- Hangs the rim of a propeller guard below its spokes.
- Upper neighbour: a spoke 8 wide, 3 thick at the joint, with a 3.2 hole.
- Lower neighbour: a rim strip 8 wide and 0.8 thick, with a 3.2 hole.
- The two facing surfaces are 54 apart and parallel; the holes are in line.
- M3 screws come from above and below, and reach 5 to 5.2 past those surfaces.
- A wall can push the rim sideways with 11 N, and one post may have to take all of it.
- Blade tips pass 49 inboard of the post's axis.
- Twelve to a drone, 720 a year, used outdoors.

With 11 N at the rim, the upper joint sees 11 × 54 = 594 N mm. A 6 mm round with an M3 thread in it has a section modulus of about 20 mm³, so it takes 30 MPa. 6061-T6 at about 240 is enough.

The 6 mm diameter stays within the 8 mm strips and leaves 1.5 of wall round the thread. The post is 54 long, with square ends that seat on both strips. Each end is tapped 7.5 deep, more than the screws reach, over a 9.5 drilling, so no screw bottoms before it clamps. Both ends are alike, so it can't go in upside down.

Turned from bright bar, chamfered 0.3 and anodised. It is a quick part at 720 a year.

The part in build123d (millimetres):

```python
"""Guard post."""

from build123d import *

M3 = 3
M3_DEPTH = 7.5
M3_DRILL = 2.5
M3_DRILLED = 9.5
SPACER_D = 6
GUARD_POST_L = 54
ON_FLOOR, HANGING = (Align.CENTER, Align.CENTER, Align.MIN), (Align.CENTER, Align.CENTER, Align.MAX)
length = GUARD_POST_L

with BuildPart() as part:
    Cylinder(SPACER_D / 2, length, align=ON_FLOOR)
    chamfer(part.edges().filter_by(GeomType.CIRCLE), 0.3)
    with Locations(Pos(0, 0, length), Rot(180, 0, 0)):
        Cylinder(M3 / 2, M3_DEPTH, align=HANGING, mode=Mode.SUBTRACT)
        Cylinder(M3_DRILL / 2, M3_DRILLED, align=HANGING, mode=Mode.SUBTRACT)

result = part.part
```
